On top of a drawout circuit breaker, small fixed contacts take control current from sprung fingers while the breaker slides. Design the contact for the front row. Distances run rearwards from the centre of its front slot.

- It sits on a plastic land with two slots, 4.76 mm wide at the bottom and 1.5 mm long, at 0 and 21.6 mm. The plastic is 5 mm thick there.
- A finger foot bears at 2.8 mm when the breaker is connected, and another at 18.8 mm in the test position. Each needs about 2 mm of flat run beyond it.
- The land is 6 mm wide, between insulating fins.
- A 4.8 mm push-on receptacle to IEC 61210 goes on from below.
- It must stay put when the receptacle is pushed on or pulled off.
- Supply: 230 V AC, fused at 6 A; indoors, −5 to 40 °C.
- 39,000 a year.

One strip does three jobs here: sliding contact, fixing and plug-on terminal. It is stamped from 0.8 mm brass and silvered. Brass is springy enough for a push-on tab, and silver keeps the contact resistance low under a light finger. At 39,000 a year a progressive tool pays.

The top is 23 mm long: the two feet bear 16 mm apart, with 3.5 mm beyond each, of which the bend takes 1.4 mm. The strip is 4.8 mm wide throughout, so its rear leg already has the tab's width. At 6 A the 4.8 × 0.8 mm section carries 6 / 3.84 = 1.6 A/mm².

The rear leg reaches 19 mm below the top, which leaves about 13 mm under the plastic for the receptacle. Two barbs widen it to 5.4 mm just below the 4.76 mm slot. They snap through and then stop the track from being pushed up. The front leg is short and ends inside its slot; it only locates that end.

The receptacle sets the strip's thickness and the shape of the tail's end. The tab to IEC 61210 is 0.8 mm thick; 0.76 mm strip would be 0.04 mm too thin for it, and a square end would give the receptacle no lead-in. So the end has its corners bevelled 0.8 mm at 45° and its edges on both faces broken by 0.2 mm. The 1.5 mm slots take the thicker strip: bent to 0.6 mm inside, each bend ends 0.05 mm short of its slot's edge.

The part in build123d (millimetres):

```python
"""Front track. y runs rearwards and z up; the front slot's centre is at y = 69.7, the land's middle at x = 0 and its top at z = 367.24."""

import math
from build123d import *

TRACK_T = 0.8  # as thick as the tab to IEC 61210
FRONT_TRACK = (69, 92, 367.24 + TRACK_T)  # both ends and top
TRACK_TAIL = 19
TRACK_GRIP = TRACK_T + 5


def polar(r, angle, about=(0, 0)):
    return (about[0] + r * math.cos(math.radians(angle)), about[1] + r * math.sin(math.radians(angle)))


def heading(a, b):
    return math.degrees(math.atan2(b[1] - a[1], b[0] - a[0]))


def outline(*corners):
    """A polygon; a third number rounds that corner."""
    points = [c[:2] for c in corners]
    if sum(a[0] * b[1] - b[0] * a[1] for a, b in zip(points, points[1:] + points[:1])) < 0:
        points.reverse()
    with BuildSketch() as s:
        Polygon(*points, align=None)
        for radius in sorted({c[2] for c in corners if len(c) > 2 and c[2]}):
            wanted = [c[:2] for c in corners if c[2:] == (radius,)]
            fillet([v for v in s.vertices() if any(math.dist((v.X, v.Y), p) < 1e-5 for p in wanted)], radius)
    return s.sketch


def folded(t, r, *path):
    """The edge of a sheet of thickness t along a middle line, bent with inner radius r."""
    ways = [heading(a, b) for a, b in zip(path, path[1:])]
    left, right = [], []
    for p, before, after in zip(path, ways[:1] + ways, ways + ways[-1:]):
        turn = (after - before + 180) % 360 - 180
        reach = t / 2 / math.cos(math.radians(turn / 2))
        radii = (0, 0) if abs(turn) < 1e-6 else (r, r + t) if turn > 0 else (r + t, r)
        left.append((*polar(reach, before + turn / 2 + 90, p), radii[0]))
        right.append((*polar(reach, before + turn / 2 - 90, p), radii[1]))
    return outline(*left, *right[::-1])


PLANES = {"x": (Plane.YZ, 1), "y": (Plane.XZ, -1), "z": (Plane.XY, 1)}


def pad(axis, start, end, *sketches, taper=0, mode=Mode.ADD):
    """Extrudes sketches along an axis from start to end; with taper they narrow on the way."""
    plane, sign = PLANES[axis]
    base, length = plane.offset(sign * start), sign * (end - start)
    solids = []
    for face in (f for s in sketches for f in s.faces()):
        solid = Solid.extrude(base * face, base.z_dir * length)
        if taper:
            walls = [f for f in solid.faces() if abs(f.normal_at().dot(base.z_dir)) < 0.5]
            solid = solid.draft(walls, base, math.copysign(1, length) * taper)
        solids.append(solid)
    add(solids, mode=mode)


def contact_track(front, rear, top):
    """Its tail is a 4.8 x 0.8 tab to IEC 61210, with two barbs that catch under the plastic."""
    t, barb = TRACK_T / 2, top - TRACK_GRIP - 0.05
    with BuildPart() as p:
        pad("x", -2.4, 2.4, folded(TRACK_T, 0.6, (front + t, top - 5.5), (front + t, top - t), (rear - t, top - t), (rear - t, top - TRACK_TAIL)))
        pad("y", rear - TRACK_T, rear, outline((-2.7, barb), (2.7, barb), (2.4, barb - 1.5), (-2.4, barb - 1.5)))
        # the tail's end leads the receptacle on: first its corners, then its edges on both faces
        chamfer(p.edges().filter_by(Axis.Y).group_by(Axis.Z)[0], 0.8)
        chamfer(p.edges().filter_by(Axis.X).group_by(Axis.Z)[0], 0.2)
    return p.part


result = contact_track(*FRONT_TRACK)
```
